Positions run along the shaft in mm, from the cylinder's end face away from the motor, positive toward the motor.
- Drives the vanes of a vacuum pump's first stage, and the second rotor behind it.
- Cylinder: 0 to 60, bore 70, its centre 5 mm below the shaft. Oil seals gaps of 0.02 to 0.05 mm at the top and at each end.
- Iron plates with honed 18 mm bores: −32 to 0 and 60 to 72. Oil enters the first at −17.5.
- Two opposed vanes, 7.94 thick, 20 high. Springs 4.2 mm across join them through the rotor at 15 and 45.
- Second rotor's tang: 5.94 wide, from −20.3 to −15.3.
- Seal for an 18 mm shaft: 73 to 81, pushed over from the motor end.
- Coupling hub: 96 to 114, bore 14, key 5 × 5 × 14.
- 1,440 rpm; 470 N of gas load; 6.6 N·m at a cold start. Oil to 80 °C.
- Yearly need: 3,000.

Gaps of a few hundredths need a body that runs true to its journals, so both are ground on the same two centre holes. The inner hole lies in the floor of the 5 mm deep tang slot. A plain 60° centre seated there would be 9.2 mm across at the slot's 6 mm mouth and would jam, so that centre's point is ground down to 5.5 mm over its last 10 mm. 42CrMo4 is turned, slotted and nitrided first; the hard skin lets the journals run directly in iron.

The body is 59.91 mm across and 59.92 long: 0.045 mm at the top of the bore, 0.04 at each end. The journals are 17.97 mm, with 0.03 mm of play.

The vane slots are 8 mm wide, with floors 9.5 mm from the axis. A vane at the top of the bore reaches in to 10 mm, so it clears by 0.5. The journals' radius is 8.985 mm, so cutter and wheel run straight through above them. Two 5 mm cross holes pass the springs.

The inner end is necked to 16 mm, which lets oil in round the tang, and has a 6 mm slot. Toward the coupling a cone drops to 13.98 mm and leads the seal on. At the 3 mm deep keyway, 6,600 N·mm on an 11 mm core (261 mm³) gives 25 MPa.

The part in build123d (millimetres):

```python
"""First rotor."""

from math import radians, tan
from build123d import *

ROTOR_D = 60
SEAL_GAP = 0.045
END_GAP = 0.04
END_PLATE_T = 12
FIRST_L = 60
JOURNAL_D = 17.97
DRIVE_D = 13.98
SLOT_W = 8
SLOT_FLOOR = 9.5
SPRING_HOLE = 5
SPRING_PITCH = 30
TANG_W = 6
TANG_L = 5
TANG_D = 16
FIRST_STUB = 20
RELIEF = (2, 0.3)
CENTRE_HOLE = 3.4
SEAL_LAND_X, SHAFT_END_X, KEY, KEY_DEPTH = 13, 42, (5, 14), 3
HUB_L = 18
REAR_X = -END_PLATE_T
FIRST_X = REAR_X - FIRST_L
ABOVE = (Align.CENTER, Align.CENTER, Align.MIN)
BELOW = (Align.CENTER, Align.CENTER, Align.MAX)


def bore(plane, spots, d, depth):
    """Holes that go in against the plane's normal, or along it if depth is negative."""
    with Locations(plane), Locations(*spots):
        Cylinder(d / 2, abs(depth), align=BELOW if depth > 0 else ABOVE, mode=Mode.SUBTRACT)


def channel(plane, start, end, width, depth):
    """A milled slot between two centres; depth as for bore()."""
    with BuildSketch(plane) as outline:
        with BuildLine(mode=Mode.PRIVATE) as path:
            Line(start, end)
        SlotArc(path.wire(), width)
    extrude(outline.sketch, -depth, dir=plane.z_dir, mode=Mode.SUBTRACT)


def turned(points):
    """A body of revolution about z from (radius, z) corners."""
    with BuildPart() as body:
        with BuildSketch(Plane.XZ):
            Polygon(*points, align=None)
        revolve(axis=Axis.Z)
    return body.part


def spring_places(length):
    return [length / 2 + k * SPRING_PITCH / 2 for k in ((-1, 1) if length == FIRST_L else (0,))]


FIRST_ENDS = (-FIRST_STUB, SHAFT_END_X - FIRST_X)
KEY_Z = FIRST_ENDS[1] - HUB_L / 2
NECK = [(TANG_D / 2 - 0.3, 0), (TANG_D / 2, 0.3), (TANG_D / 2, TANG_L), (JOURNAL_D / 2, TANG_L + 1)]
FIRST_NOSE = [(r, FIRST_ENDS[0] + z) for r, z in NECK]
FIRST_TAIL = [(DRIVE_D / 2 - 0.5, FIRST_ENDS[1]), (DRIVE_D / 2, FIRST_ENDS[1] - 0.5), (DRIVE_D / 2, SEAL_LAND_X - FIRST_X + 5), (JOURNAL_D / 2, SEAL_LAND_X - FIRST_X)]
CENTRE_DEPTH = CENTRE_HOLE / 2 / tan(radians(30))


def rotor_outline(length, nose, tail):
    """The corners that are ground, from the front face to the rear one."""
    journal, relief, body = JOURNAL_D / 2, JOURNAL_D / 2 - RELIEF[1], ROTOR_D / 2 - SEAL_GAP
    z0, z1 = END_GAP, length - END_GAP
    return [*nose, (journal, z0 - RELIEF[0]), (relief, z0 - RELIEF[0]), (relief, z0), (body, z0),
            (body, z1), (relief, z1), (relief, z1 + RELIEF[0]), (journal, z1 + RELIEF[0]), *tail[::-1]]


def rotor_blank(length, nose, tail, slot):
    """With a centre hole at each end; the front one lies in the floor of a slot of that depth."""
    r, front, rear = CENTRE_HOLE / 2, nose[0][1], tail[0][1]
    return turned([(0, front + slot + CENTRE_DEPTH), (r, front + slot), (r, front), *rotor_outline(length, nose, tail), (r, rear), (0, rear - CENTRE_DEPTH)])


def cut_vane_slots(length):
    with Locations(*[(0, side * (SLOT_FLOOR + ROTOR_D / 2), length / 2) for side in (1, -1)]):
        Box(SLOT_W, ROTOR_D, length, mode=Mode.SUBTRACT)
    bore(Plane.XZ.offset(ROTOR_D / 2), [(0, z) for z in spring_places(length)], SPRING_HOLE, ROTOR_D)


with BuildPart() as rotor:
    add(rotor_blank(FIRST_L, FIRST_NOSE, FIRST_TAIL, TANG_L))
    cut_vane_slots(FIRST_L)
    with Locations((0, 0, FIRST_ENDS[0])):
        Box(TANG_W, ROTOR_D, TANG_L, align=ABOVE, mode=Mode.SUBTRACT)
    half = (KEY[1] - KEY[0]) / 2
    channel(Plane.YZ.offset(KEY_DEPTH - DRIVE_D / 2), (0, KEY_Z - half), (0, KEY_Z + half), KEY[0], KEY[0])

result = rotor.part
```
